A small hydraulic cylinder swings a chain-saw bar through 90 degrees by turning a round steel hub. Your part is the arm between them. The hub is 186 mm in diameter where the arm sits, above a shoulder of 200 mm diameter, and 44 mm of that smaller diameter is free in height. The cylinder's pin is 20 mm, parallel to the hub's axis and 160 mm from it. The cylinder ends in a fork with a 17 mm slot, so the arm has to go inside that. At one end of the swing its 25 mm rod runs past the hub, with its centre line 113 mm from the hub's axis. The force at the pin reaches 7.5 kN and changes direction along the swing. The joint sits in sawdust and chain oil. One per machine, 25 machines a year.

The fork's 17 mm slot sets the thickness: 15 mm plate with 1 mm free at each side. S355 is enough and welds to the hub without trouble.

A full ring round the hub would be mostly waste, so the arm has only a saddle cut to 186.4 mm diameter. It rests on the hub's shoulder, which sets its height, and embraces about 62° of the hub, or 100 mm of arc. A saddle of 108° would have some 175 mm of arc, but its two ends would thin to 2.1 mm, which is too little to weld. They couldn't simply be widened, since the rod passes 5 mm from the arm's edge there. So the saddle stops where it is still about 5 mm wide. A fillet with 5 mm legs along the top of it sees about 100 MPa with 7.5 kN straight across the arm. A second one under the arm, along the shoulder's rim, brings that down to about 70 MPa.

From there it narrows to 44 mm and ends in an eye of 20 mm radius round the pin. With 7.5 kN straight across the arm, the neck 48 mm from the pin sees 360 Nm, or about 74 MPa. The pin presses on its bore with 25 MPa. Radii of 30 mm blend the saddle into the neck.

The outline is laser-cut. The eye is then drilled and reamed to 20 mm, since a laser-cut bore is too rough for a pin that turns.

CAD program (build123d, mm):

```python
"""Feed lever."""

import math
from build123d import *

WELD_GAP = 0.4  # a cut hole is so much larger than the tube that is welded in it
SWING_HUB = (200, 186)
FEED_LEVER = 160
FEED_T = 15
FEED_RAM = dict(bore=40, rod=25, tube=50, stroke=232, closed=428, pin=20, eye=40, wide=40, neck=54, base=14, piston=28, gland=36, slot=FEED_T + 2)


def ear(x, y, radius):
    """An arc of an outline about the centre x, y."""
    return x, y, 0, radius


def chain(items, closed):
    """Lines and arcs through corners (x, y), rounded corners (x, y, radius) and ears."""
    items = [(*item, 0, 0)[:4] for item in items]
    lines = []
    for a, b in zip(items, items[1:] + items[:closed]):
        span = Vector(b[0] - a[0], b[1] - a[1])
        way = span.normalized().rotate(Axis.Z, -math.degrees(math.asin((b[3] - a[3]) / span.length)))
        out = Vector(way.Y, -way.X)
        lines.append([Vector(a[:2]) + out * a[3], Vector(b[:2]) + out * b[3], way])
    arcs = [None] * len(lines)
    for k in range(not closed, len(lines)):
        x, y, corner, radius = items[k]
        before, after = lines[k - 1], lines[k]
        if corner:
            cut = corner * math.tan(math.radians(before[2].get_angle(after[2])) / 2)
            before[1], after[0] = Vector(x, y) - before[2] * cut, Vector(x, y) + after[2] * cut
        if corner or radius:
            arcs[k] = Edge.make_tangent_arc(before[1], before[2], after[0])
    return [edge for arc, line in zip(arcs, lines) for edge in (arc, Edge.make_line(line[0], line[1])) if edge]


def outline(*items):
    """A face whose outline runs anticlockwise through corners and ears."""
    return Face(Wire(chain(items, True)))


def holes(d, *places):
    """Round holes in the open sketch."""
    with Locations(*places):
        Circle(d / 2, mode=Mode.SUBTRACT)


with BuildPart() as piece:
    with BuildSketch():
        add(outline((80, -54.6), (112, -22, 30), ear(FEED_LEVER, 0, 20), (112, 22, 30), (80, 54.6)))  # a longer saddle's ends would be too thin to weld
        holes(SWING_HUB[1] + WELD_GAP, (0, 0))
        holes(FEED_RAM["pin"], (FEED_LEVER, 0))
    extrude(amount=FEED_T)

result = piece.part
```
